- Removable cover under a drone's nose that also carries the airspeed probe.
- Datum: nose tip (aft) and the fuselage's parting plane (down).
- Opening in the 1.2 mm belly skin: 27.5 to 73.5 mm aft, 62 mm wide, corner radius 4.
- The outside must continue the belly, which is 33 mm deep and 41 mm to each side at 35 mm aft, and 47 and 57 mm at 70 mm aft.
- Four M3 threaded seats in a frame behind the skin, 25.5 mm either side of centre, at 33 and 68 mm aft. Their faces are level, 5 mm above the belly's outside at each screw, in 7.8 mm recesses. Between them the frame is open, 36 mm wide, from 29.5 to 69.5 mm aft.
- Probe: 5.5 mm diameter, 81 mm long, level, 32 mm down, tip 12.5 mm ahead of the nose. Hoses join at its rear end and at 57 mm aft.
- Alignment matters more than load. Rain, sun, occasional knocks.
- 200 a year.

The probe reads true only if it points straight ahead, so cover and socket are one printed piece.

The socket is a 9.1 mm tube that merges with the skin. It grips the probe over 11 mm, from 41.5 to 52.5 mm aft, in a 5.7 mm bore that leaves 0.1 mm all round for adhesive. Ahead of that the bore opens to 7.1 mm, so the probe is located in one place only. The socket ends before the side hose at 57 mm.

At the opening's front edge the belly is 29.34 mm deep and the probe's top only 29.25 mm down, so the fixed skin touches the probe and can push it out of line unless that edge is relieved. The designer of the fuselage's lower shell is asked to take 0.5 mm off its outside over the middle 6 mm, running out 1 mm further forward, which leaves the probe 0.4 mm clear.

The 7.1 mm bore cuts through the cover from about 28.4 mm aft, while the tube starts only at 30.5 mm, because the frame lies close behind the skin as far as 29.5 mm. That opening above the probe would let rain in. So once the probe's adhesive has set, and before the cover is fitted, the gap round the probe is filled with soft silicone from the cover's front edge to 33 mm aft, flush with the skin's inside so that it clears the frame.

The cover itself is 1.2 mm thick, flush with the belly, with a gap of 0.4 mm round its edge. At each screw a 7.2 mm boss reaches up to the frame, so tightening squeezes solid plastic and doesn't dish the skin. The belly slopes there, so the heads bear on flat seats that stand 1 mm proud at their centres, with 6.2 mm cleared round each head where the skin dips lower.

ASA stands the sun, and printing makes the curved skin and the tube together without a mould.

The part in FreeCAD (millimetres):

```python
"""Chin cover."""

import math
import FreeCAD as App
import Part
from FreeCAD import Vector

SEAM = 0.154  # bond line between two skins
HULL = [  # station, half width, height above and depth below the datum, fullness of the belly
    (4, 15, 16, 12, 2.1), (15, 27, 25, 22, 2.1), (35, 41, 37, 33, 2.2), (70, 57, 50, 47, 2.4), (120, 73, 64, 60, 2.8),
    (180, 84, 77, 70, 3.2), (250, 89, 86, 77, 3.4), (330, 88, 90, 80, 3.5), (410, 83, 89, 79, 3.5), (500, 74, 84, 75, 3.5),
    (600, 63, 76, 67, 3.4), (700, 53, 66, 58, 3.2), (800, 44, 56, 49, 3), (900, 36, 46, 40, 2.7), (1000, 29.5, 36, 32, 2.5),
    (1100, 25, 27.5, 26, 2.2), (1186, 23.5, 23.5, 23.5, 2)]
WALL, DRAFT = 1.2, 1.5
CHIN_Y, CHIN_W, CHIN_R = (27.5, 73.5), 62, 4
CHIN_SCREWS = [(x, y) for x in (25.5, -25.5) for y in (33, 68)]
CHIN_BOSS = 6
PITOT_Z = -32
PITOT_D = 5.5
PITOT_L = 81
PITOT_SOCKET = (41.5, 52.5)
COVER_GAP = 0.4
UP, DOWN, BACK = Vector(0, 0, 1), Vector(0, 0, -1), Vector(0, 1, 0)


def curve(points):
    spline = Part.BSplineCurve()
    spline.interpolate(Points=[Vector(*p) for p in points], Parameters=[float(i) for i in range(len(points))])
    return spline.toShape()


def ring(*sides):
    """A closed wire through runs of points; gaps between the runs are bridged straight."""
    edges = []
    for run, after in zip(sides, sides[1:] + sides[:1]):
        if len(run) > 1:
            edges.append(curve(run))
        if math.dist(run[-1], after[0]) > 1e-6:
            edges.append(Part.LineSegment(Vector(*run[-1]), Vector(*after[0])).toShape())
    return Part.Wire(edges)


def hull_row(y):
    u, us = math.sqrt(y + 2), [math.sqrt(row[0] + 2) for row in HULL]
    k = min(max(sum(v <= u for v in us) - 1, 0), len(us) - 2)

    def slope(j, i):
        a, b = ((HULL[m + 1][i] - HULL[m][i]) / (us[m + 1] - us[m]) for m in (min(max(j - 1, 0), len(us) - 3), min(j, len(us) - 2)))
        return (a + b) / 2 if j < len(us) - 1 else (3 * b - a) / 2

    h = us[k + 1] - us[k]
    t = (u - us[k]) / h
    return [(1 + 2 * t) * (1 - t) ** 2 * HULL[k][i] + t * t * (3 - 2 * t) * HULL[k + 1][i]
            + h * t * (1 - t) * ((1 - t) * slope(k, i) - t * slope(k + 1, i)) for i in range(1, 5)]


def depth(x, y, z):
    """How far a point lies under the fuselage's outer face."""
    side, step, lean = (1 if z >= 0 else -1), 0.05, math.tan(math.radians(DRAFT))

    def reach(x, y, z):
        w, top, keel, n = hull_row(y)
        h, n = (top, 2 + (n - 2) / 5) if side > 0 else (keel, n)
        return (abs(x / (w - lean * side * z)) ** n + abs(z / h) ** n) ** (1 / n)

    r = reach(x, y, z)
    return (1 - r) * step / math.hypot(reach(x + step, y, z) - r, reach(x, y + step, z) - r, reach(x, y, z + step) - r)


def crossing(inside, near, far):
    """Where inside() stops being true between near and far."""
    for _ in range(22):
        mid = (near + far) / 2
        near, far = (mid, far) if inside(mid) else (near, mid)
    return near


def on_hull(start, way, inset=0):
    def at(t):
        return tuple(a + t * b for a, b in zip(start, way))
    return at(crossing(lambda t: depth(*at(t)) > inset, 0, 110))


def hull_z(x, y, side, inset=0):
    return on_hull((x, y, 0), (0, 0, side), inset)[2]


def hull_arc(y, side, inset, rim=SEAM / 2):
    w, top, keel, _ = hull_row(y)
    turns = [math.pi * k / 20 for k in range(21)]
    return [on_hull((0, y, side * rim), tuple(Vector(w * math.cos(a), 0, side * (top if side > 0 else keel) * math.sin(a)).normalize()), inset) for a in turns]


def stations(y0, y1):
    a, b = math.sqrt(y0 + 2), math.sqrt(y1 + 2)
    count = max(4, round((b - a) / 0.85))
    return [(a + (b - a) * k / count) ** 2 - 2 for k in (*range(count), count - 0.5, count)]


def loft(wires):
    return Part.makeLoft(wires, True, False, False, 8)


def hull_layer(side, y0, y1, outer, inner):
    """What lies between two depths under the upper (1) or lower (-1) surface."""
    return loft([ring(hull_arc(y, side, outer), hull_arc(y, side, inner)[::-1]) for y in stations(y0, y1)])


def hull_half(side, y0, y1, inset):
    return loft([ring(hull_arc(y, side, inset)) for y in stations(y0, y1)])


def prism(y0, y1, w, r, grow=0):
    box = Part.makeBox(w + 2 * grow, y1 - y0 + 2 * grow, 240, Vector(-w / 2 - grow, y0 - grow, -120))
    return box.makeFillet(max(r + grow, 1), [e for e in box.Edges if e.BoundBox.ZLength > 200])


def chin_seats():
    return [Vector(x, y, hull_z(x, y, -1) - 1) for x, y in CHIN_SCREWS]


span = (CHIN_Y[0] - 9, CHIN_Y[1] + 9)
# the pitot tube's socket
cover = Part.makeCylinder(PITOT_D / 2 + 1.8, 22, Vector(0, PITOT_SOCKET[1] - 22, PITOT_Z), BACK)
cover = cover.common(hull_half(-1, *span, WALL / 2))
cover = cover.fuse(hull_layer(-1, *span, 0, WALL)).removeSplitter()
cover = cover.common(prism(*CHIN_Y, CHIN_W, CHIN_R, -COVER_GAP))

seats = chin_seats()
cover = cover.multiFuse([Part.makeCylinder(3.6, CHIN_BOSS, p, UP) for p in seats]).removeSplitter()
for p in seats:
    cover = cover.cut(Part.makeCylinder(3.1, 8, p, DOWN))
    cover = cover.cut(Part.makeCylinder(1.7, 30, p - Vector(0, 0, 15), UP))

cover = cover.cut(Part.makeCylinder(PITOT_D / 2 + 0.1, PITOT_L, Vector(0, 0, PITOT_Z), BACK))
# its front end is filled with soft silicone round the probe, against rain
cover = cover.cut(Part.makeCylinder(PITOT_D / 2 + 0.8, PITOT_SOCKET[0], Vector(0, 0, PITOT_Z), BACK))

result = cover.removeSplitter()
Part.show(result)
```
